Lower half of the case of a plug-in server power module; 200,000 a year. Datum: left side, service face, underside (x, y, z in mm).

- Bay: 73.5 wide, 40 high, 185 long.
- A 0.8 thick cover, its top at z = 39 and open over the fan, laps the walls behind y = 30, from z = 29.8 up, flush with the module's sides; ahead of that it meets their top edges at z = 33. At the rear it turns down as a grille, x = 2.3 to 71.2, y = 184.2 to 185, down to z = 10.4. Its M3 screws sit at z = 33.6: left y = 45 and 160, right y = 160. Heads are countersunk, 5.5 x 1.1. Its right edge has 9 long notches at y = 76 and 174.
- Standoffs, shank 4.1, flared to 5.2 underneath: (7, 35.5), (66, 24), (7, 145), (66.5, 121.5), (7, 178), (66.5, 178), (46.8, 26).
- Fan 40 x 40, corner radius 4, centred at x = 22.2, z = 20, from y = 1.2 to 29.2.
- Latch tooth through the right wall: y 9.5 to 19.5, z 22.7 to 23.7. Its 2.5 rivets: y = 59 and 67.5, z = 15.8, flush.
- A board leaves the rear at z = 6.8, 1.6 thick, x = 4.35 to 69.15.
- A 100 N pull arrives through a front panel welded inside.

The tray is a U of 0.8 mm galvanised DX51D from a progressive die; at this volume pre-coated coil saves plating.

Behind y = 30 the walls step in 0.9 mm, the cover's thickness plus 0.1 mm play, so the sides stay flush. Two tabs on the right wall, 8.4 mm long, enter the cover's notches.

The fan is taller than the space above the floor, so it stands in a floor window. Its rounded corners make it 36.8 mm wide at the floor's upper face; the window is 37.8 mm.

Threads need more than 0.8 mm of sheet, so the three screw holes are drawn into collars 1 mm longer. Their mouths are countersunk to 4 mm, because a 1.1 mm head reaches 0.2 mm past the cover and its play.

Standoff and rivet holes are countersunk so that nothing rubs in the bay. The rear edge turns up as a sill to 4.3 mm, 2.5 mm under the board.

CAD program (CadQuery, mm):

```python
"""Tray."""

from math import radians, tan
import cadquery as cq

W, L, H = 73.5, 185, 39
T, R = 0.8, 0.7  # sheet, inside bend radius
BEND = T + R
RELIEF = 1
STEP_Y, STEP_Z, STEP_ANGLE = 30, 27.8, 30  # behind the fan the walls step in under the cover
WALL_H = 33
LIP_H = 37.3
COVER_PLAY = 0.1
STEP = T + COVER_PLAY  # from the outside of the cover to the walls under it
KEY_YS = (76, 174)
KEY_L = 8.4
KEY_H = 38.8
SILL_H = 4.3
RETURN_W, RETURN_Z = 3.9, (7, 25.5)  # the walls turn in behind the grille
SINK_D, SINK_HOLE, SINK_CONE = 5.2, 4.1, 100  # countersinks for the standoffs
HEAD_CONE = 90
COLLAR_H, MOUTH_D = 1, 4  # the mouth of a tapped collar takes what the cover leaves of the head
SIDE_SCREW_Z, LEFT_SCREW_YS, RIGHT_SCREW_YS = 33.6, (45, 160), (160,)
PANEL_T = 1.2
FAN_L = 28
FAN_X = 22.2
FLOOR_WINDOW = 37.8
WINDOW_L = PANEL_T + FAN_L + 0.4
LEAF_R = 1.5
LEAF_Z = 15.8
LEAF_W = 10.8
LEAF_RIVET_YS = (59, 67.5)
RIVET_D = 2.5
RIVET_HEAD = 3.7
TOOTH_Y = 9.5
TOOTH_L = 10
POSTS, EARTH_POST = [(7, 35.5), (66, 24), (7, 145), (66.5, 121.5), (7, 178), (66.5, 178)], (46.8, 26)


def section(plane, points, t, r):
    """The section of a bent strip, from the corners of its middle line."""
    points = [cq.Vector(*p) for p in points]
    strip = None
    for path in (points, points[::-1]):  # up one face of the sheet and back down the other
        legs = [(b - a).normalized() for a, b in zip(path, path[1:])]
        sides = [cq.Vector(-leg.y, leg.x) * (t / 2) for leg in legs]
        if strip is None:
            start = path[0] + sides[0]
            strip = plane.moveTo(start.x, start.y)
        for i, corner in enumerate(path[1:-1]):
            into, out = legs[i], legs[i + 1]
            setback = (r + t / 2) * tan(into.getAngle(out) / 2)
            a = corner - into * setback + sides[i]
            b = corner + out * setback + sides[i + 1]
            strip = strip.lineTo(a.x, a.y).tangentArcPoint((b.x, b.y), relative=False)
        a, b = path[-1] + sides[-1], path[-1] - sides[-1]
        strip = strip.lineTo(a.x, a.y).lineTo(b.x, b.y)
    return strip.close()


def block(xs, ys, zs):
    """A box between limits."""
    size = [max(v) - min(v) for v in (xs, ys, zs)]
    return cq.Workplane("XY").box(*size, centered=False).translate((min(xs), min(ys), min(zs)))


def about(middle, size):
    return middle - size / 2, middle + size / 2


def on_left(depth=0):
    """The left wall from outside; sketches in z, y."""
    return cq.Workplane("ZY", origin=(depth, 0, 0))


def on_right(depth=0):
    """The right wall from outside; sketches in y, z."""
    return cq.Workplane("YZ", origin=(W - depth, 0, 0))


step = STEP_Z + STEP / tan(radians(STEP_ANGLE))
plain = [(T / 2, WALL_H), (T / 2, T / 2)]
stepped = [(STEP + T / 2, KEY_H), (STEP + T / 2, step), (T / 2, STEP_Z), (T / 2, T / 2)]

tray = cq.Workplane("XY")
walls = []
for wall, start, end in ((plain, 0, STEP_Y), (stepped, STEP_Y, L)):
    profile = wall + [(W - x, z) for x, z in wall[::-1]]
    walls.append(section(cq.Workplane("XZ", origin=(0, start, 0)), profile, T, R).extrude(start - end))
tray = walls[0].union(walls[1])
tray = tray.cut(block((0, W), (STEP_Y, STEP_Y + RELIEF), (STEP_Z - 1.3, H)))
tray = tray.cut(block((0, W), (0, L), (LIP_H, H)))
for y in KEY_YS:
    tray = tray.union(block((W - STEP - T, W - STEP), about(y, KEY_L), (LIP_H, KEY_H)))

# Sill under the card edge
tray = tray.cut(block((BEND, W - BEND), (L - BEND, L), (0, T)))
for x in (BEND, W - BEND - RELIEF):
    tray = tray.cut(block((x, x + RELIEF), (L - BEND - RELIEF / 2, L), (0, T)))
sill = section(
    cq.Workplane("YZ", origin=(BEND + RELIEF, 0, 0)),
    [(L - 3, T / 2), (L - T / 2, T / 2), (L - T / 2, SILL_H)], T, R,
).extrude(W - 2 * (BEND + RELIEF))
tray = tray.union(sill)

# Returns behind the grille
for x in (0, W - T):
    tray = tray.cut(block((x, x + T), (L - STEP - BEND, L), RETURN_Z))
    for z in (RETURN_Z[0] - RELIEF, RETURN_Z[1]):
        tray = tray.cut(block((x, x + T), (L - STEP - BEND - RELIEF / 2, L), (z, z + RELIEF)))
wall_return = section(
    cq.Workplane("XY", origin=(0, 0, RETURN_Z[0])),
    [(T / 2, L - 4), (T / 2, L - STEP - T / 2), (RETURN_W, L - STEP - T / 2)], T, R,
).extrude(RETURN_Z[1] - RETURN_Z[0])
tray = tray.union(wall_return).union(wall_return.mirror("YZ", (W / 2, 0, 0)))

tray = tray.cut(block(about(FAN_X, FLOOR_WINDOW), (0, WINDOW_L), (0, T)))
tray = tray.cut(
    block((W - T, W), about(TOOTH_Y + TOOTH_L / 2, TOOTH_L + 0.8), about(LEAF_Z + LEAF_W / 2 + LEAF_R, 3))
)

# for the standoffs, from below
tray = (
    tray.copyWorkplane(cq.Workplane("YX"))
    .pushPoints([(y, x) for x, y in [*POSTS, EARTH_POST]])
    .cskHole(SINK_HOLE, SINK_D, SINK_CONE, T)
)

# Extruded holes for the side screws
for side, places in (
    (on_left(STEP), [(SIDE_SCREW_Z, y) for y in LEFT_SCREW_YS]),
    (on_right(STEP), [(y, SIDE_SCREW_Z) for y in RIGHT_SCREW_YS]),
):
    tray = tray.union(side.pushPoints(places).circle((3 + T) / 2).extrude(-(T + COLLAR_H)))
    tray = tray.copyWorkplane(side).pushPoints(places).cskHole(3, MOUTH_D, HEAD_CONE, T + COLLAR_H)

tray = (
    tray.copyWorkplane(on_right())
    .pushPoints([(y, LEAF_Z) for y in LEAF_RIVET_YS])
    .cskHole(RIVET_D + 0.1, RIVET_HEAD, SINK_CONE, T)
)

result = tray
```
